Two data monitors hang from the ceiling, and their height is set once for the staff who use them. This post is the fixed half of that adjustment; a sleeve carrying the monitors slides on it and is pinned.

Heights are from the floor.
- Sleeve: 51 x 51 inside, its top at 2090 in the normal position. An earth screw in its wall, then at 1600, juts 2.5 inside. Two M8 screws, 150 apart, cross it; the lower one is normally at 1810.
- Adjustment: at least 100 in all, in steps of 50, both up and down from normal.
- Support: a 30 x 50 hollow arm meets one face, its middle at 2461.
- A round cover on the opposite face takes two M5 screws at 2335 and 2395. The sleeve's M8 screws run through these same two faces.
- Load: 64 kg of monitors, centred about 250 in front of the post, and 22 kg of sleeve, beam and grab rail, centred about 130 in front.
- 60 a year.

The monitors bend the post with 64 x 9.81 x 0.25 = 157 N m, and the sleeve with its beam and rail adds 22 x 9.81 x 0.13 = 28, which makes 185 N m. A square tube of 50 x 50 x 5 with rounded corners has a section modulus of 10,800 mm³, so the stress is about 17 MPa. The square shape also stops the sleeve from turning, with 0.5 play a side, and the 5 mm wall is thick enough to tap M5 for the cover.

It is sawn from mild steel section, 850 long, from 1730 to 2580, and drilled. Eleven 9 mm holes run right through at a pitch of 50, from 1760 to 2260. The sleeve's screws are 150 apart, three pitches, so both always find a hole. Normal height uses the second and fifth, which leaves one step down and two up; at a third, the sleeve's earth screw would meet the post's end. The four highest holes lie beyond that range. The lowest hole is 30 from the end, so metal remains under the pin.

The model, in CadQuery:

```python
"""Monitor post. Its row of holes sets the monitors' height, in steps of 50."""

import cadquery as cq

CLEARANCE = {8: 9}
POST_D = 50
POST_WALL = 5
POST_TOP = 2580
POST_UNDER = 1730
POST_HOLES = range(1760, 2261, 50)
KNUCKLE = (POST_D / 2, 0, 2365)
KNUCKLE_BOLT_D = 5


def box_tube(width, height, wall, start, end):
    """A hollow section of (width, height, wall), with corners of twice the wall."""
    outer = (
        cq.Workplane("XY", origin=(0, 0, start))
        .rect(width, height)
        .extrude(end - start)
        .edges("|Z")
        .fillet(2 * wall)
    )
    inner = (
        cq.Workplane("XY", origin=(0, 0, start))
        .rect(width - 2 * wall, height - 2 * wall)
        .extrude(end - start)
        .edges("|Z")
        .fillet(wall)
    )
    return outer.cut(inner)


post = box_tube(POST_D, POST_D, POST_WALL, POST_UNDER, POST_TOP)

# Height holes, through both walls
post = post.cut(
    cq.Workplane("YZ")
    .pushPoints([(0, z) for z in POST_HOLES])
    .circle(CLEARANCE[8] / 2)
    .extrude(POST_D / 2, both=True)
)

# Threads for the knuckle's screws, through the front wall only
post = post.cut(
    cq.Workplane("YZ", origin=KNUCKLE)
    .pushPoints([(0, -30), (0, 30)])
    .circle(KNUCKLE_BOLT_D / 2)
    .extrude(-2 * POST_WALL)
)

result = post
```
